A ratchet pawl in a strapping tool swings on this part, which spans two aluminium supports. It is used in two places. Distances run inward, in mm, from the plane where its outer end should lie.

- Outer support: 6.0 mm hole, ending at 6.0 in one place and 10.2 in the other.
- Pawl: 7.6 wide, 6.1 mm bore, in the gap that follows, which ends at 18.5 or 18.6. In the first place a 3.4 mm plate with a 6.1 mm bore shares the gap and pushes with up to 1.2 kN.
- Inner support: the 6.0 mm hole goes on to 19.2 and ends in a drill point; an M4 thread follows, with room to 24.6.
- Pawl force up to 2.4 kN, across the axis.
- Must be removable with a common hand tool from the outer end, where nothing may stand out.
- Must not work loose under knocks.
- 8,000 a year.

Nothing may stand out, so this is a headless screw: a plain 5.95 mm shank with a driver slot, 1 mm wide and 1.5 mm deep, in its outer end.

The shank is 19.2 mm long. It crosses the gap and just enters the inner support, where its cone seats in the drill point. Tightening therefore stops on the cone and can't pinch the pawl. A 3.1 mm neck and 3.5 mm of M4 thread follow, and threadlocker secures them against knocks.

The wider gap, 12.4 mm, is the worse case. The pawl bends the shank with 2,400 x (12.4/4 − 7.6/8) = 5.16 N m, or 5,160 / 20.7 mm³ = 249 MPa. Boron steel 23MnB4 at 34 HRC carries that easily.

At 8,000 a year, cold heading from wire with a rolled neck and thread suits it, and one length serves both places.

CAD program (FreeCAD, mm):

```python
"""Pivot screw."""

import FreeCAD as App
import Part
from FreeCAD import Vector

SCREW_D, SCREW_L, SCREW_SHANK, SCREW_NECK, SCREW_SLOT = 6, 24.5, 19.2, (3.1, 0.9), (1, 1.5)
M4 = 4
POINT = 0.3


def shaft(rows, inside=0):
    """A solid of revolution about y, from rows of (diameter, y) and the diameter of its bore."""
    points = [Vector(d / 2, y, 0) for d, y in [(inside, rows[0][1]), *rows, (inside, rows[-1][1])]]
    profile = Part.Face(Part.makePolygon(points + points[:1]))
    return profile.revolve(Vector(0, 0, 0), Vector(0, 1, 0), 360)


SCREW_FIT = SCREW_D - 0.05
SCREW_CONE = SCREW_SHANK + POINT * (SCREW_D - SCREW_NECK[0])
SCREW_THREAD = SCREW_CONE + SCREW_NECK[1]
SCREW_ROWS = [(SCREW_FIT - 0.6, 0), (SCREW_FIT, 0.3), (SCREW_FIT, SCREW_SHANK), (SCREW_NECK[0], SCREW_CONE), (SCREW_NECK[0], SCREW_THREAD),
              (M4, SCREW_THREAD), (M4, SCREW_L - 0.4), (M4 - 0.8, SCREW_L)]

slot = Part.makeBox(SCREW_SLOT[0], 2 * SCREW_SLOT[1], 2 * SCREW_D,
                    Vector(-SCREW_SLOT[0] / 2, -SCREW_SLOT[1], -SCREW_D))
screw = shaft(SCREW_ROWS).cut(slot)

result = screw
Part.show(result)
```
